- What it is for: the glowing hand at the end of a toy robot's forearm, lit from inside.
- Datum: the forearm's end face on the arm's axis, z toward the elbow.
- Forearm: two half shells that close round the hand. End opening 27.2 mm in diameter; behind it a groove of 30.4 mm, z = 1.4 to 2.8.
- In the seam the groove has two opposite pockets, 2.16 mm wide, which can stop rotation.
- Lamp: 5 mm, 8.6 mm long overall, with a 5.8 mm flange 1 mm thick. It enters from the elbow side, with its rear face at z = −0.5, and hangs on thin leads.
- A falling toy may land on this hand from 850 mm. A child must not be able to pull it off or turn it.
- 100,000 a year.

A hand that lands first and must be clear points to PC, injection moulded.

Outside, it is a dome with 14 sides in four tiers, about 11.5 mm deep; the flat facets break up the light of a single lamp. The wall at the flats grows from 1.3 mm in the tier next to the rim to 1.8 mm in the one next to the tip, since the inside is smooth and round.

A 30 mm flange, 1.2 mm thick, lies in the forearm's groove and is trapped when the shells close, so the hand's hold does not rely on glue. Two lugs 2 mm wide enter the pockets and stop rotation. A flat, 0.4 mm deep, on the flange's rim keeps the gate's stub out of the groove's wall.

The lamp sits in a central tube, 7.6 mm outside with a 5.2 mm mouth. Its end at z = −1.5 stops the lamp's flange, and the 8 mm depth leaves 0.4 mm beyond the lamp's tip. The tube is loose on the lamp and the thin leads cannot hold it, so a drop of UV-curing glue suited to PC, between flange and tube, keeps it from sliding back toward the elbow. Dome and tube both draw along z, so the mould needs no side core.

The part in CadQuery (millimetres):

```python
"""Hand lens."""

import math
import cadquery as cq

WALL = 1.3
DRAFT = 1.0
RIB_DRAFT = 0.6
GATE_FLAT = 0.4  # sinks the gate's vestige in the rim of a flange
WRIST_R = 13.5
WRIST_FLANGE_R = 15
LENS_HEIGHT, LENS_FACETS = 12, 14


def oval(r, h, start=0, stop=90, base=0):
    """Points (radius, height) on an ellipse, from its equator at base toward its pole."""
    turns = [math.radians(start + (stop - start) * k / 8) for k in range(9)]
    return [(round(r * math.cos(t), 6), base + h * math.sin(t)) for t in turns]


def rod(at, way, d, length, draft=0.0):
    """A round rod; with draft it widens along its way."""
    end_r = d / 2 + length * math.tan(math.radians(draft))
    return cq.Workplane(obj=cq.Solid.makeCone(d / 2, end_r, length, cq.Vector(*at), cq.Vector(*way)))


def gate_flat(r):
    """What is cut from a flange of radius r about z, where it is gated."""
    return cq.Workplane("XY").box(GATE_FLAT + 1, 2 * r, 10, centered=(False, True, True)).translate((r - GATE_FLAT, 0, 0))


def wrist_keys():
    """Two lugs on a hand's flange, which lie in the arm's seam; z = 0 is the end of the forearm."""
    return (
        cq.Workplane("XY", origin=(0, 0, WALL + 0.2))
        .pushPoints([(0, way * (WRIST_FLANGE_R + 0.35)) for way in (-1, 1)])
        .rect(2, 1.7)
        .extrude(1.2)
    )


LAMP_SOCKET = (5.15, 7.6)  # bore and outside for a 5 mm lamp
LENS_LAMP_Z = -1.5


def make_hand_lens():
    """The right hand: a faceted lens with the lamp's socket inside."""
    hole, boss = LAMP_SOCKET
    sections = [
        cq.Workplane("XY", origin=(0, 0, z)).polygon(LENS_FACETS, 2 * r).val()
        for r, z in oval(WRIST_R - 0.15, -LENS_HEIGHT + 1, 0, 72, -1)[::2]
    ]
    facets = cq.Workplane(obj=cq.Solid.makeLoft(sections, True))
    flange = (
        cq.Workplane("XZ")
        .polyline([
            (0, WALL + 1.4),
            (WRIST_FLANGE_R, WALL + 1.4),
            (WRIST_FLANGE_R, WALL + 0.2),
            (WRIST_R, WALL + 0.2),
            (WRIST_R - 0.05, -1),
            (0, -1),
        ])
        .close()
        .revolve(360, (0, 0, 0), (0, 1, 0))
    )
    bowl = oval(WRIST_R - 1.9, -LENS_HEIGHT + 3.1, base=-1)
    hollow = (
        cq.Workplane("XZ")
        .moveTo(0, WALL + 2)
        .lineTo(WRIST_R - 1.5, WALL + 2)
        .lineTo(*bowl[0])
        .spline(bowl[1:], includeCurrent=True)
        .close()
        .revolve(360, (0, 0, 0), (0, 1, 0))
    )
    return (
        facets
        .union(flange)
        .union(wrist_keys())
        .cut(gate_flat(WRIST_FLANGE_R))
        .cut(hollow)
        .union(rod((0, 0, LENS_LAMP_Z), (0, 0, -1), boss, LENS_HEIGHT + LENS_LAMP_Z - 1.7, DRAFT))
        .cut(rod((0, 0, LENS_LAMP_Z), (0, 0, -1), hole + 0.05, 8, -RIB_DRAFT))
    )


result = make_hand_lens()
```
